- Leaf that holds a pocket knife's corkscrew both folded and open, and spaces the two liners 3 mm apart at the butt.
- Datum: x to the butt, y to the back; the corkscrew's pivot is at (60.4, 7.9).
- The corkscrew's head has flats 3 mm from its pivot and a round of 3.5 mm between them. The leaf presses on it from below with 100 to 150 N at the flats and must give way over the round.
- Available supports: a 2.6 mm pin at (107.8, −6.9) and a 2.5 mm dowel at (43, 2.9).
- The liners' edge runs from (71.5, 3.4) to (99.5, −1.3) under the stowed worm, then round a butt that reaches x = 115 and y = −18. The fitted leaf should lie level with it.
- The folded blade's edge passes below through (43, 0.9), (74, −1.5) and (96, −7.7), with its point at (107.5, −16.3). It must never be touched.
- 10,000 openings; wine and damp; 2,000 a year.

The head pushes the leaf down between the two supports, so I let it work as a beam: the tail turns on the pin and the tip slides on the dowel. Neither end is clamped, and no notch is needed.

Made free, the seat stands 0.5 mm too high, which I estimate gives 130 N on a flat. The round adds another 0.5 mm and brings about 275 N. The leaf is 3.1 mm deep under the head and thins toward the tip, so the highest stress lies about 8 mm behind the dowel. The moment there is 275 × 47.4 / 64.8 × 8 = 1.6 N m. On a section 3 mm wide and 2 mm deep that is about 800 MPa. Hardened 420 stainless at 48 HRC should yield near 1,340 MPa; samples must confirm the life.

Toward the butt the leaf thins to about 2.5 mm as the moment falls, which keeps it clear of the blade's edge. The tail then widens to fill the butt above the blade's point and spaces the liners there.

It is laser-cut and ground to 3 mm, with a 2.7 mm eye.

CAD program (CadQuery, mm):

```python
"""Corkscrew spring. Its seat presses under the shank with 130 N, and its tail spaces the liners at the butt."""

import math

import cadquery as cq

SPRING_T = 3
BUTT = [(99.5, -1.3, 2.5), (103, 3.6, 2), (110, -1.4, 20), (116.2, -10.3, 5), (112.4, -16.1, 7), (106.3, -18.3, 2)]
SCREW_PIVOT = (60.4, 7.9)
TAIL_PIN = (107.8, -6.9)
PIN_D = 2.6
PLAY = 0.1
SCREW_REST = (43, 2.9)
REST_D = 2.5
SHANK_FLAT = 3
SEAT_Y = SCREW_PIVOT[1] - SHANK_FLAT
SEAT_BITE = 0.5
TIP_Y = SCREW_REST[1] + REST_D / 2
TIP_X, SEAT_END = SCREW_REST[0] - 2, 67.5
SCREW_SPRING = [(TIP_X, -20, 0), (TIP_X, SEAT_Y + SEAT_BITE, 0), (SEAT_END, SEAT_Y + SEAT_BITE, 4), (71.5, 3.9, 15), (99.5, -1.1, 2.5), *BUTT[1:]]
BLADE_WELL = [(0, TIP_Y, 0), (SCREW_REST[0] + 2, TIP_Y, 10), (59, 2.4, 30), (70, 1.5, 40), (85, -1, 60), (98, -5, 25), (117, -20, 0), (0, -25, 0)]


def rounded(points):
    """Closed outline through the points, with each corner's radius. The first corner is sharp."""
    outline = cq.Workplane("XY").moveTo(*points[0][:2])
    for before, point, after in zip(points, points[1:], points[2:] + points[:1]):
        corner, radius = cq.Vector(*point[:2]), point[2]
        if radius == 0:
            outline = outline.lineTo(corner.x, corner.y)
            continue
        back = (cq.Vector(*before[:2]) - corner).normalized()
        ahead = (cq.Vector(*after[:2]) - corner).normalized()
        half = back.getAngle(ahead) / 2
        setback = radius / math.tan(half)
        start = corner + back * setback
        middle = corner + (back + ahead).normalized() * (radius / math.sin(half) - radius)
        end = corner + ahead * setback
        outline = outline.lineTo(start.x, start.y).threePointArc((middle.x, middle.y), (end.x, end.y))
    return outline.close()


well = rounded(BLADE_WELL).extrude(SPRING_T, both=True)
pin_hole = cq.Workplane("XY").moveTo(*TAIL_PIN).circle((PIN_D + PLAY) / 2).extrude(SPRING_T, both=True)

result = rounded(SCREW_SPRING).extrude(SPRING_T / 2, both=True).cut(well).cut(pin_hole)
```
